Job: carry a gearmotor's torque from its shaft into a sliding acetal coupling disc. All distances run forward from the gearhead's mounting face.

- Shaft: 12 mm, plain, ending at 24 mm, with a 4 mm cross hole at 14 mm for a pin 24 mm long.
- Motor housing: its front wall ends at 6 mm. Four screw heads stand on it up to 10 mm, and their inner edges lie at a radius of 14 mm.
- Disc: 40 mm across, with a slot 8.1 wide and 7.2 deep across its face. That face may come back as far as 25.5 mm.
- Surrounding bore: 45 mm at its narrowest, up to 1 mm off centre.

The torque is 5.8 N m, 9.9 N m at peak, and reverses often at up to 250 rpm. The disc slides in its slot at every turn, dry. We build 100 a year.

The disc slides on this piece all its life, so the tongue needs a hard, smooth flank. I turn the dog from 6061, mill the tongue and hard-anodise it.

The tongue is 8 mm wide and 7 high across the full 40 mm, so the torque acts on the longest lever. The 12 mm bore runs right through and parts it into two keys. A 5 mm flange joins them to the hub.

Behind the flange the hub narrows to 24 mm. Its radius of 12 passes inside the screw heads, which begin at 14. It ends 1.5 mm short of the motor housing.

The cross hole is reamed 3.98 mm, so the pin is pressed into the dog. At 9.9 N m the pin bears on each 6 mm wall with 9.9 / 0.018 = 550 N. Over 4 × 6 mm that is 23 MPa, low for this alloy.

The model, in build123d:

```python
"""Drive dog. z = 0 is the tongue's tip, 32.5 mm forward of the gearhead's mounting face, and z runs back toward the motor.

POCKET_Y, DRIVE_PIN_Y and DOG_Y run aft from the machine's bow; on that scale the mounting face lies at 355.
"""

import math
from build123d import *

SIDES = (-1, 1)  # the two sides of the tongue
PRESS = 0.02  # taken off the reamed hole of a pressed pin
POCKET_Y = 310
DISC_L = 18
END_FLOAT = 1.5
COUPLING_D, TONGUE_W, TONGUE_H = 40, 8, 7
DRIVE_PIN_Y = 341
DOG_Y = POCKET_Y + END_FLOAT + DISC_L - TONGUE_H
DOG = [(12, 0), (COUPLING_D, 0), (COUPLING_D, 12, 0.5), (24, 12), (24, 25, 0.5), (12, 25, 0.5)]
X, Y, Z = Vector(1, 0, 0), Vector(0, 1, 0), Vector(0, 0, 1)


def across(axis, at):
    """The sketch plane across an axis; its coordinates are the other two, in the order x, y, z."""
    return Plane(axis * at, x_dir=Y if axis == X else X, z_dir=-Y if axis == Y else axis)


def facing(at, out, x=None):
    """A place whose z points along out."""
    x = x or (Y if abs(out.X) > 0.9 else X)
    return Plane(Vector(at), x_dir=x - out * x.dot(out), z_dir=out).location


def rect(u0, u1, v0, v1, r=0):
    with BuildSketch() as sketch:
        with Locations(((u0 + u1) / 2, (v0 + v1) / 2)):
            RectangleRounded(abs(u1 - u0), abs(v1 - v0), r) if r else Rectangle(abs(u1 - u0), abs(v1 - v0))
    return sketch.sketch


def outline(corners):
    """A polygon from (u, v) or (u, v, radius)."""
    if sum(a[0] * b[1] - a[1] * b[0] for a, b in zip(corners, corners[1:] + corners[:1])) < 0:
        corners = corners[::-1]
    with BuildSketch() as sketch:
        Polygon(*[c[:2] for c in corners], align=None)
        for u, v, r in (c for c in corners if len(c) == 3):
            fillet(sketch.vertices().sort_by_distance((u, v, 0))[0], r)
    return sketch.sketch


def pad(sketch, axis, start, end, mode=Mode.ADD, place=Location()):
    extrude(place * (across(axis, start) * sketch), amount=(start - end) if axis == Y else (end - start), mode=mode)


def pocket(sketch, axis, start, end, place=Location()):
    pad(sketch, axis, start, end, Mode.SUBTRACT, place)


def drill(points, way, d, depth, point=False):
    top = (Align.CENTER, Align.CENTER, Align.MIN)
    with Locations(*[facing(p, way) for p in points]):
        Cylinder(d / 2, depth, align=top, mode=Mode.SUBTRACT)
        if point:
            with Locations((0, 0, depth)):
                Cone(d / 2, 0, d / 2 * math.tan(math.radians(20)), align=top, mode=Mode.SUBTRACT)


def half_section(rows):
    """(radius, z) round a turned outline, with its chamfers."""
    points, corners = [], [Vector(row[0] / 2, row[1]) for row in rows]
    for k, (row, corner) in enumerate(zip(rows, corners)):
        near = [corner + (other - corner).normalized() * row[2] for other in (corners[k - 1], corners[(k + 1) % len(rows)])] if len(row) == 3 else [corner]
        points += [(p.X, p.Y) for p in near]
    return points


def turn(rows):
    revolve(Plane.XZ * outline(half_section(rows)), Axis.Z)


def beside_tongue(start, end):
    for s in SIDES:
        pocket(rect(s * TONGUE_W / 2, s * COUPLING_D, -COUPLING_D, COUPLING_D), Z, start, end)


with BuildPart() as dog:
    turn(DOG)
    beside_tongue(0, TONGUE_H)
    drill([(0, -12, DRIVE_PIN_Y - DOG_Y)], Y, 4 - PRESS, 24)

result = dog.part
```
